A propane condenser under a laboratory freezer must give off about 330 W to room air of 5 to 35 °C. Please design the surface that passes this heat from its tubes to the air.

The datum is the middle of the tube bank. Eight straight runs of soft copper tube, 8 mm outside, lie level in one upright row, 28 mm apart. They pass through two upright sheet cheeks, whose inner faces are 196 mm apart. The base lies 117 mm below the datum and the deck 118 mm above it.

A fan behind the bank draws air from front to rear, 155 m³/h at free flow, through a round opening of 135 mm. The opening's sheet is 60 mm behind the datum, and the cheeks start 16 mm in front of it. The tubes are pushed in from one side. Dust comes in with the air. We build 3,000 condensers a year.

Bare tubes have far too little surface for 330 W, so the eight runs pass through a stack of thin plates. There are 66 of them, 0.2 mm thick, 32 mm deep and 224 mm high. Both faces together give 66 × 2 × (32 × 224 - 8 × 53) mm² = 0.89 m².

They are punched from aluminium 3003 strip, which conducts well. It must be bought annealed, as 3003-O, to draw a collar 2.8 mm high round each hole: half-hard 3003-H14 stretches only a few per cent and would split. Collars and folded end flanges space the plates at 3 mm, so no separate spacers are needed. The stack is 195.2 mm long and fits between the cheeks; one more plate would make it 198.2 mm, too long for 196 mm. The 2.8 mm gaps leave the air a free way.

The tubes are expanded in the collars, which makes the thermal contact without solder. The collars' bore is 8.2 mm, since a bore of 8 mm like the tubes would leave no play to push them through 66 plates. Once they are in, the tubes are expanded to about 8.3 mm. The holes in the cheeks need the same 8.2 mm, which is asked of the cheeks' designer.

With a depth of 32 mm, 44 mm stays free before the fan's sheet. There the air from the whole height can gather towards the 135 mm opening.

The model, in FreeCAD:

```python
"""Condenser fins. Plates stacked along z; their collars and end flanges keep them apart.

z runs along the level tubes, y up and x to the rear. The origin is the middle of the first plate's
outer face; the brief's datum lies at z = FINS_L / 2.
"""

import FreeCAD as App
import Part
from FreeCAD import Vector

PASSES = 8
PASS_PITCH = 28
FINS, FIN_PITCH, FIN_T, FIN_W, FIN_H = 66, 3, 0.2, 32, PASSES * PASS_PITCH
EVAP_D = 8
BORE_D = EVAP_D + 0.2  # the tubes slide in, and are then expanded
FINS_L = (FINS - 1) * FIN_PITCH + FIN_T

flanges = [
    Part.makeBox(FIN_W, FIN_T, FINS_L, Vector(-FIN_W / 2, y, 0))
    for y in (-FIN_H / 2, FIN_H / 2 - FIN_T)
]
plates = [
    Part.makeBox(FIN_W, FIN_H, FIN_T, Vector(-FIN_W / 2, -FIN_H / 2, k * FIN_PITCH))
    for k in range(FINS)
]
centres = [Vector(0, (i - (PASSES - 1) / 2) * PASS_PITCH, 0) for i in range(PASSES)]
collars = [Part.makeCylinder(BORE_D / 2 + FIN_T, FINS_L, c) for c in centres]
bores = [Part.makeCylinder(BORE_D / 2, FINS_L, c) for c in centres]

fins = flanges[0].multiFuse(flanges[1:] + plates + collars).removeSplitter()
fins = fins.cut(bores).removeSplitter()

result = fins
Part.show(result)
```
